Job: join a drive rod to the fork at either end of it: the crank's, which moves the rod, and the forearm's, which the rod moves. 120 a year.

Measure from the fork's middle plane. The rod's hub has a 40 H7 bore and faces at ±32. Loose spacers, bore 40.2, fill the room to ±52.25. There the inner rings of two 30208 bearings begin, bore 40 and 18 wide, ending at ±70.25. Their load centres lie at ±56. Caps close both ears, with a space 68 across inside them as far as ±96.

Hub, spacers and inner rings must turn as one with the pin. The hub already stands between the ears when the pin goes in, from one side, and there is no room for a press at the machine. A bench press is available beforehand.

The rod pushes or pulls with up to 47 kN at the drive's peak torque, reversing every cycle. Greased, sealed from dust.

The fit has to suit both the bearings and assembly by hand, so the pin has two diameters. Under its head, 18 mm is ground to 40.02 and takes the first bearing at the bench. The rest is 39.98 and slides through spacers, hub and second bearing without force. Grinding makes the step.

A 50 mm head, 8 thick, backs the first inner ring. At the other end the pin stops at 69.75, half a millimetre inside the second ring. A plate screwed to the M12 thread therefore clamps the whole stack, and hub and rings turn with the pin.

With the load spread over the 64 mm hub, the moment in the middle is 23.5 kN × (56 − 16) mm = 940 N m. In a 40 mm section that is 150 MPa. It reverses every cycle, so I use 42CrMo4. The thread lies outside the hub, where the moment is small.

The pin is turned from bar on a centre, then ground.

The part in CadQuery (millimetres):

```python
"""Fork pin."""

import cadquery as cq

PITCH = {12: 1.75}
TIGHT = 0.02  # the first bearing's seat, under the pin's head, is m6
RUN = 0.02  # past the bearing's seat under their heads the main pins are g6: they slide through hub and inner rings by hand, and are clamped endwise

FORK = dict(back=52.25, front=70.25)
DRIVE_ROD_BORE = 40

head, head_height = 50, 8
seat = DRIVE_ROD_BORE + TIGHT
shank = DRIVE_ROD_BORE - RUN
bottom = -FORK["front"] - head_height
top = FORK["front"] - 0.5
chamfer = 0.5
thread = (12, 26)

d, depth = thread

# The half section of a round piece about Z
result = (
    cq.Workplane("XZ")
    .polyline([
        (0, bottom),
        (head / 2 - chamfer, bottom),
        (head / 2, bottom + chamfer),
        (head / 2, -FORK["front"] - chamfer),
        (head / 2 - chamfer, -FORK["front"]),
        (seat / 2, -FORK["front"]),
        (seat / 2, -FORK["back"]),
        (shank / 2, -FORK["back"]),
        (shank / 2, top - chamfer),
        (shank / 2 - chamfer, top),
        (0, top),
    ])
    .close()
    .revolve(360, (0, 0), (0, 1))
)

# Tapped hole: the core drilled deeper than the thread, and a lead-in chamfer
result = (
    result
    .faces(">Z").workplane().hole(d - PITCH[d], depth + 2 * PITCH[d])
    .faces(">Z").workplane().hole(d, depth)
    .faces(">Z").edges(cq.selectors.RadiusNthSelector(0)).chamfer(0.5)
)
```
